- Job: a small drum that drives a larger one by a coated wire rope wound round it, without slip.
- Rope: 1.25 mm over its coating, 1 mm of steel inside, laid at 1.3 mm pitch. At peak the tight leg pulls 216 N and the slack one 20 N.
- The big drum is 111 mm across and should turn about seven times slower.
- Shaft: 6.35 mm, ground, with flats 0.5 mm deep and 7 mm long, centred 16.7 and 40.7 mm from the first bearing's face.
- Two bearings face each other 45.5 mm apart. Their inner rings are 8.3 mm outside; the outer rings begin at 10.9 mm and stand still.
- As the drum turns, the rope's turns wander between about 17 and 39 mm from the first bearing.
- Clean indoor air, no lubricant on the rope. 300 a year.

A 15 mm body gives (111 + 1.25)/(15 + 1.25) = 6.9:1 and bends the 1 mm rope round fifteen times its own thickness. Smaller would gear down further but tire the rope sooner.

The rope needs a grip ratio of 216/20 = 11. At a friction of 0.1, nine turns hold e^(0.1 × 2π × 9), or about 285, so the surface can stay plain, without grooves or an anchor. That also lets the turns wander freely.

It is turned from 303 stainless, which needs no plating where the rope rubs, and reamed to 6.37 mm in the same chucking. Each end has a shoulder 8.4 mm across and 1 mm long, which touches only the inner ring. At 45.25 mm long it has 0.25 mm of end play.

Two M3 set screws bear on the shaft's flats, just beyond the ends of the rope's path. In the middle of its flat, at 16.7 mm, the lower screw would have a hole that reaches 18.2 mm from the first end, about 1.2 mm into the rope's path. At one end of travel the last turn would cross its edge, which would cut the coating. So this screw sits at 15 mm: its hole ends at 16.5 mm, clear of the rope, and it still bears on the flat, which begins at 13.2 mm.

The model, in CadQuery:

```python
"""Rotation capstan. The solid starts at z = 0, its end at the first bearing; sizes named _Z count from 96 mm before that bearing's face."""

import cadquery as cq

END_PLAY = 0.25
PIVOT_BEARING = (6.35, 15.875, 4.98, 9.3, 13)  # FR4, not this part's bearing; only its bore is used, which is the shaft's size too
PIN_D = PIVOT_BEARING[0]
SHOULDER_D = 8.4  # bears on the inner ring alone
BAR_Z = 96
END_PLATE_Z = 141.5
CAPSTAN_D = 15
CAPSTAN_SCREW_Z = (111, 136.7)  # the first is off the middle of its flat, so that its hole ends short of the rope
CAPSTAN_END_Z = END_PLATE_Z - END_PLAY
SHOULDER = 1
SCREW_D = 3
EDGE = 0.2

length = CAPSTAN_END_Z - BAR_Z

drum = (
    cq.Workplane("XY", origin=(0, 0, SHOULDER))
    .circle(CAPSTAN_D / 2)
    .extrude(length - 2 * SHOULDER)
    .edges("%CIRCLE")
    .chamfer(EDGE)
)

blank = (
    cq.Workplane("XY")
    .circle(SHOULDER_D / 2)
    .extrude(length)
    .edges("%CIRCLE")
    .chamfer(EDGE)
    .union(drum)
    .faces(">Z")
    .workplane(origin=(0, 0, length))
    .hole(PIN_D + 0.02)
    .edges(cq.selectors.RadiusNthSelector(0))
    .chamfer(EDGE)
)

screws = (
    cq.Workplane("YZ", origin=(CAPSTAN_D / 2, 0, 0))
    .pushPoints([(0, z - BAR_Z) for z in CAPSTAN_SCREW_Z])
    .circle(SCREW_D / 2)
    .extrude(-(CAPSTAN_D / 2 - 1))
)

result = blank.cut(screws)
```
